Each rotor of a toy quadcopter is geared to its own motor. This piece holds both axes parallel, 11.3 mm apart within 0.11.

Datum: rotor axis at seam height, z up, body toward −x; mm.

- Motor: 8.5 across, 20 long, lower face z −4.8, at x −11.3; shaft down with a 4.1 pinion; leads from the top; up to 3 W of heat.
- Two bushes 4 across, 2 long: outer faces at z −2.2 and 12.2.
- Gear: 19.6 across, top of its rim at z −6.2; its hub, 4 across, rises to z −2.6.
- Lower shell: seat z −2; bore 20.55; 1.6 peg at x −22; screws 1.7 at x −10.5, y ±7.6.
- Upper shell: presses at z −1 on the lugs, the tail and, by three guard sockets 3.5 across, on the plate 7.6 from the rotor axis, at 0° and ±118° from +x; collar bore 6.6 round the upper bush; hood bore 10.8 round the sleeve's top.
- Loads: 0.6 N lift; 24 mN m for 0.2 s when blocked; knocks on the propeller.
- 240,000 a year.

Both bores are in one moulding, so one mould sets the gear centres. Nylon (PA6) is tough and holds its grip on a warm motor, where PP would creep. It swells about 0.6% as it takes up the air's damp: 0.07 mm on the centres, and 0.05 mm on the motor's bore, over half of its 0.09 mm grip. So the mould must be cut to give the sizes below in nylon that has taken up that damp.

- The motor stands in a sleeve 13.8 mm long. Four crush ribs, 8.41 mm across, grip it, and a slot in the sleeve's side gives its leads room.
- The bushes press into seats 3.95 mm wide, at the ends of a tube. They stand 0.2 mm proud, so the rotor runs on bronze. A web ties tube and sleeve together.
- A 20.4 mm pilot centres the 1 mm plate in the shell's bore.
- A tail reaches the peg. Its slot is 1.55 mm wide but longer than the peg, so it stops rotation without fighting the pilot. Blocked, the peg sees 24 / 22 = 1.1 N. Two ribs, 3.5 mm high at the sleeve, stiffen the tail against knocks.
- Lugs with open slots take the clamping screws.

The part in CadQuery (millimetres):

```python
"""Motor carrier. Holds motor and rotor shaft at the gears' centre distance; its origin is on the rotor's axis."""

from math import radians, tan
import cadquery as cq

REACH = 245 / 2
WALL = 0.8
DRAFT, SHUT_DRAFT = 1, 3  # of walls, and of faces on which the mould shuts
SLIDE_DRAFT, CORE_DRAFT = 0.55, 0.7  # of ribs, posts and long cores
SKIRT_BORE = 20.4
PINION_BORE = 5.6
SOCKET_ANGLES = (0, 118, -118)
CLEAR_D = 2.0
BOSS_Z = -2
POD_SCREW_U = 112
POD_SCREW_V = 7.6
MODULE = 0.3
PINION_TEETH = 11
GEAR_TEETH = 64
CENTRES = MODULE * (PINION_TEETH + GEAR_TEETH) / 2 + 0.05
MOTOR_D = 8.5
MOTOR_Z = -4.8
BUSH_D = 4
BUSH_L = 2
BUSH_PROUD = 0.2
PRESS = 0.05
BITE = 0.09
PLATE_T, PLATE_D, SPOKE_W, WEB_T, LUG_W, LUG_V = 1, 21.8, 2.2, 1, 4.2, (8.3, 9.4)  # carrier
TAIL_U = 100.5
TAIL_W = 5.2
TAIL_RIB = (0.75, 3.5)
TAIL_PEG_D = 1.6
PLATE_TOP = BOSS_Z + PLATE_T
TUBE_D, TUBE_BORE, TUBE_TOP = 6.3, 3.4, 12
SLEEVE_D, SLEEVE_TOP, LEDGE_T, LEAD_SLOT, CRUSH_RIBS, CRUSH_W = 10.4, 9, 0.6, 1.5, 4, 0.8


def slope(angle):
    return tan(radians(angle))


def post(d, z0, z1, draft=SLIDE_DRAFT):
    """A round post or hole, d across at z0, that narrows toward z1."""
    end = d / 2 - abs(z1 - z0) * slope(draft)
    return cq.Workplane("XZ").polyline([(0, z0), (d / 2, z0), (end, z1), (0, z1)]).close().revolve()


def block(xs, ys, z0, z1, draft=0):
    """A rib, pad or window that spans xs and ys at z0 and narrows toward z1."""
    base = cq.Plane((sum(xs) / 2, sum(ys) / 2, z0), (1, 0, 0), (0, 0, z1 - z0))
    return cq.Workplane(base).rect(abs(xs[1] - xs[0]), abs(ys[1] - ys[0])).extrude(abs(z1 - z0), taper=draft)


def trim(part, origin, normal):
    """What lies on the side of a plane to which its normal points."""
    return part.cut(cq.Workplane(cq.Plane(origin, normal=normal)).rect(80, 80).extrude(-80))


def about(middle, size):
    return middle - size / 2, middle + size / 2


def motor_seat():
    """A bore with draft, less the straight crush ribs that grip the motor."""
    ribs = (
        cq.Workplane("XY", origin=(0, 0, MOTOR_Z))
        .polarArray(MOTOR_D / 2, 180 / CRUSH_RIBS, 360, CRUSH_RIBS)
        .rect(1, CRUSH_W)
        .extrude(SLEEVE_TOP - MOTOR_Z)
        .cut(post(MOTOR_D - BITE, MOTOR_Z, SLEEVE_TOP, 0))
    )
    return post(MOTOR_D + 0.1, MOTOR_Z, SLEEVE_TOP, -CORE_DRAFT).cut(ribs)


top, tail, lug, ring = PLATE_TOP, TAIL_U - REACH, POD_SCREW_U - REACH, SKIRT_BORE - 2 * WALL - 0.2
motor = (-CENTRES, 0, 0)

plate = cq.Workplane("XY", origin=(0, 0, BOSS_Z))
carrier = plate.circle(PLATE_D / 2).circle(ring / 2).extrude(PLATE_T)
carrier = carrier.union(plate.circle(TUBE_D / 2 + 1).extrude(PLATE_T))
for angle in SOCKET_ANGLES:
    spoke = plate.rect(PLATE_D / 2 - 0.5, SPOKE_W, centered=(False, True)).extrude(PLATE_T)
    carrier = carrier.union(spoke.rotate((0, 0, 0), (0, 0, 1), angle))
carrier = carrier.union(plate.center(tail / 2, 0).slot2D(-tail + TAIL_W, TAIL_W).extrude(PLATE_T))
# it grips the peg by its sides only
carrier = carrier.cut(plate.center(tail, 0).slot2D(TAIL_PEG_D + 0.5, TAIL_PEG_D - PRESS).extrude(PLATE_T))
(near, far), (short, long) = about(lug, LUG_W), LUG_V
carrier = carrier.union(
    plate.polyline([(near, -short), (far, -long), (far, long), (near, short)]).close().extrude(PLATE_T)
)
carrier = carrier.cut(
    plate.pushPoints([(lug, s * (POD_SCREW_V + 1)) for s in (1, -1)])
    .slot2D(2 + CLEAR_D, CLEAR_D, 90)
    .extrude(PLATE_T)
)

# the pilot that centres it in the pod
pilot = (
    post(SKIRT_BORE, BOSS_Z, BOSS_Z - 1, 0)
    .union(post(SKIRT_BORE, BOSS_Z - 1, BOSS_Z - 1.5, 30))
    .cut(post(ring, BOSS_Z, BOSS_Z - 2, 0))
)
carrier = carrier.union(trim(pilot, (-4, 0, 0), (1, 0, 0)))

# two ribs make the tail a lever against a knock on the propeller
(thick, high), root = TAIL_RIB, -CENTRES - MOTOR_D / 2
for s in (1, -1):
    rib = block((tail, root), (s * (TAIL_W / 2 - thick), s * TAIL_W / 2), top, top + high, SLIDE_DRAFT)
    carrier = carrier.union(trim(rib, (tail, 0, top + thick), (high, 0, tail - root)))

carrier = carrier.union(post(TUBE_D, top, TUBE_TOP, CORE_DRAFT))
carrier = carrier.union(block((-CENTRES, 0), about(0, WEB_T + 0.1), top, SLEEVE_TOP, CORE_DRAFT))
gusset = trim(block((2, 6), about(0, WEB_T), top, top + 4, DRAFT), (5.4, 0, top), (-1, 0, -1))
for angle in SOCKET_ANGLES:
    carrier = carrier.union(gusset.rotate((0, 0, 0), (0, 0, 1), angle))
carrier = carrier.union(post(SLEEVE_D, BOSS_Z, SLEEVE_TOP, CORE_DRAFT).translate(motor))
carrier = carrier.union(post(SLEEVE_D, BOSS_Z, MOTOR_Z - LEDGE_T, SHUT_DRAFT).translate(motor))
carrier = carrier.faces("<Z").edges().chamfer(0.3)

for hollow in (
    motor_seat(),
    post(PINION_BORE, MOTOR_Z, MOTOR_Z - LEDGE_T, 0),
    post(MOTOR_D + 0.5, SLEEVE_TOP, SLEEVE_TOP - 0.8, 25),
    block((-SLEEVE_D, 0), about(0, LEAD_SLOT), SLEEVE_TOP, 1, DRAFT),
):
    carrier = carrier.cut(hollow.translate(motor))
carrier = carrier.cut(post(TUBE_BORE, TUBE_TOP, BOSS_Z, DRAFT))
for mouth, way in ((TUBE_TOP, -1), (BOSS_Z, 1)):
    carrier = carrier.cut(post(BUSH_D - PRESS, mouth, mouth + way * (BUSH_L - BUSH_PROUD), 0))
    carrier = carrier.cut(post(BUSH_D + 0.4, mouth, mouth + way * 0.5, 35))

result = carrier
```
